The door of a wafer shipping box closes on a flat ledge, and a seal between them keeps particles out. Design the seal.
- Door outline: 365 x 307 mm, corners of 22 mm radius. A groove 3 mm deep runs round its inner face, 6.4 to 9.4 mm inside the outline.
- The ledge is free and flat from 1.4 to 10 mm inside the outline.
- Closed, the inner face stands 2.0 mm off the ledge; pads stop it at 1.8 mm. Wafer springs bow the door by an estimated 0.9 mm at mid-edge; the seal must still touch.
- Four latch bolts pull with about 30 N each, mostly needed for those springs.
- Breathers keep the pressure difference under 200 Pa, either way.
- The seal meets the wafers' air: no glue, grease or metal. -40 to 60 °C, washed, dried at 55 °C.
- Replaceable by hand.
- 100,000 a year.

A gap that varies by 0.9 mm rules out a plain bead: 5 mm of solid rubber squeezed by 20% gives only 1.0 mm, so at mid-edge almost no squeeze would remain. A lip that bends follows the door much further, and bending takes less force than squeezing, which suits the weak latches.

The free lip reaches 3.8 mm below the door's inner face. At the normal 2.0 mm gap it is bent by 1.8 mm; where the door bows, 0.9 mm is left. It is about 5 mm long and thins from 1.2 mm at its root to 0.9 mm at the tip. It leans outward, so higher pressure outside presses it onto the ledge.

The root is 3.6 mm wide in the 3 mm groove and holds by that squeeze alone, so it can be pulled out and replaced.

I injection mould it in a soft polyolefin elastomer as one closed ring, since a joint could leak.

CAD program (OpenSCAD, mm):

```openscad
// Gasket. Drawn free: the root is wider than its groove, and the ledge bends the lip up.
// Origin in the middle of the door's outer face, z away from the wafers: the door's inner face lies at z = -19, the ledge at -21.
// Only AXIS_Z, FACE_Z and LEDGE_Z count from the back of the box.

$fn = 96;

AXIS_Z = 168;  // the wafers' axis
FACE_Z = AXIS_Z + 166;
DOOR_W = 365;
DOOR_H = 307;
DOOR_R = 22;
DOOR_T = 19;
LEDGE_Z = FACE_Z - 21;  // the gasket's seat
GROOVE = [6.4, 9.4];
GROOVE_DEPTH = 3;
LIP_TRAVEL = 1.8;  // the lip follows the door as it bows
ROOT_SQUEEZE = 0.3;  // each side of the root

// inset and z of the gasket's tip and of its lip's root
LIP = [[2.2, LEDGE_Z - FACE_Z - LIP_TRAVEL + 0.7], [GROOVE[0] - ROOT_SQUEEZE, -DOOR_T - 0.6]];

tip = LIP[0][0];
seat = LIP[0][1];
outer = LIP[1][0];
heel = LIP[1][1];
inner = GROOVE[1] + ROOT_SQUEEZE;
top = GROOVE_DEPTH - DOOR_T;

// inset and z of each corner of the profile
section = [
    [inner, top - 2], [inner - 0.7, top], [outer + 0.7, top], [outer, top - 2],
    [outer, heel + 0.4], [tip, seat], [tip + 0.6, seat - 0.7], [outer + 1, heel - 0.4], [inner, heel]
];

corner_steps = $fn / 4;

// The door's outline, drawn in by inset.
function door_line(inset) = [
    for (i = [0 : 3], j = [0 : corner_steps])
        let (
            a = 90 * (i + j / corner_steps),
            sx = (i == 0 || i == 3) ? 1 : -1,
            sy = i < 2 ? 1 : -1
        )
        [sx * (DOOR_W / 2 - DOOR_R) + (DOOR_R - inset) * cos(a),
         sy * (DOOR_H / 2 - DOOR_R) + (DOOR_R - inset) * sin(a)]
];

// The section, carried round the door's outline.
module gasket() {
    n = 4 * (corner_steps + 1);  // points in each outline
    m = len(section);
    polyhedron(
        points = [for (p = section) for (q = door_line(p[0])) [q[0], q[1], p[1]]],
        faces = [
            for (k = [0 : m - 1], s = [0 : n - 1])
                let (k2 = (k + 1) % m, s2 = (s + 1) % n)
                [k * n + s, k * n + s2, k2 * n + s2, k2 * n + s]
        ],
        convexity = 6
    );
}

gasket();
```
